Three of these gears share the load in the last stage of a servo gearbox, so 4,500 are needed a year. Each meshes with a sun of 18 teeth and an internal ring of 78, both module 0.5 and 25 degrees, on a 12 mm orbit. It turns on a 6 mm hardened pin with 15 loose needle rollers, 1.5 x 9.8 mm, that run directly on the pin and in the gear. Its pocket is 11.2 mm wide and also takes a 0.5 mm thrust washer on each side. At 24 Nm on the carrier, a pin carries up to 770 N with uneven sharing, and the gear turns at 780 rpm on it, in grease, both ways, for 10,000 hours. The play of both meshes shows at the output.

The tooth count follows from sun and ring: (78 - 18) / 2 = 30. A width of 10 mm covers the needles and leaves 0.2 mm of play in the pocket.

The bore is a bearing raceway, so it needs the same hard surface as the teeth. I choose case-hardening steel 16MnCr5, turned, hobbed, hardened and superfinished, with bore and faces ground. The bore gets a deeper case than the small teeth, which would turn brittle if hardened through.

Pin and needles add up to 9 mm, and the bore is 9.005 mm for a close running fit. From there to the tooth roots the rim is 2.4 mm thick, about twice the tooth depth, so it stays round under load. Small chamfers at the bore's ends ease the loading of needles. Each tooth is thinned by 0.01 mm, half of the 0.02 mm of play in each mesh, and the finished gears are graded to hold this.

The model, in FreeCAD:

```python
"""Planet."""

import FreeCAD as App
import Part
from FreeCAD import Vector
from math import acos, cos, pi, radians, sin, tan

EDGE = 0.4
PIN = (6, 17.8)
NEEDLE = (1.5, 9.8)
MODULE, PRESSURE = 0.5, radians(20)
PLANET_PRESSURE = radians(25)  # sun, planets and ring: the steeper flanks keep the small sun from pitting
BACKLASH = 0.02
PLANET_Z = 30
PLANET_W, PLANET_BORE = 10, PIN[0] + 2 * NEEDLE[0] + 0.005  # the needles' raceway, with graded needles


def half_tooth(teeth, module, r, thinning, pressure=PRESSURE):
    """Half the angle that an involute tooth spans at radius r."""
    pitch_r = teeth * module / 2
    roll = acos(min(1, pitch_r * cos(pressure) / r))
    return pi / 2 / teeth - thinning / 2 / pitch_r + tan(pressure) - pressure - tan(roll) + roll


def gear(teeth, addendum=1, dedendum=1.25, thinning=BACKLASH / 2, pressure=PRESSURE):
    """A spur gear's outline, with a tooth on +x."""
    root, tip = MODULE * (teeth / 2 - dedendum), MODULE * (teeth / 2 + addendum)
    base = max(root, MODULE * teeth / 2 * cos(pressure))

    def at(k, side, r):
        angle = 2 * pi * k / teeth + side * half_tooth(teeth, MODULE, r, thinning, pressure)
        return Vector(r * cos(angle), r * sin(angle), 0)

    outline = []
    for k in range(teeth):
        if base > root:
            outline.append(Part.LineSegment(at(k, -1, root), at(k, -1, base)))
        outline += [
            Part.Arc(at(k, -1, base), at(k, -1, 0.6 * base + 0.4 * tip), at(k, -1, tip)),
            Part.LineSegment(at(k, -1, tip), at(k, 1, tip)),
            Part.Arc(at(k, 1, tip), at(k, 1, 0.6 * base + 0.4 * tip), at(k, 1, base)),
        ]
        if base > root:
            outline.append(Part.LineSegment(at(k, 1, base), at(k, 1, root)))
        outline.append(Part.LineSegment(at(k, 1, root), at((k + 1) % teeth, -1, root)))
    return Part.Wire([curve.toShape() for curve in outline])


planet = Part.Face(gear(PLANET_Z, pressure=PLANET_PRESSURE)).extrude(Vector(0, 0, PLANET_W))
planet = planet.cut(Part.makeCylinder(PLANET_BORE / 2, PLANET_W))
rims = [
    edge
    for edge in planet.Edges
    if isinstance(edge.Curve, Part.Circle) and abs(2 * edge.Curve.Radius - PLANET_BORE) < 1e-4
]
planet = planet.makeChamfer(EDGE / 2, rims)

result = planet
Part.show(result)
```
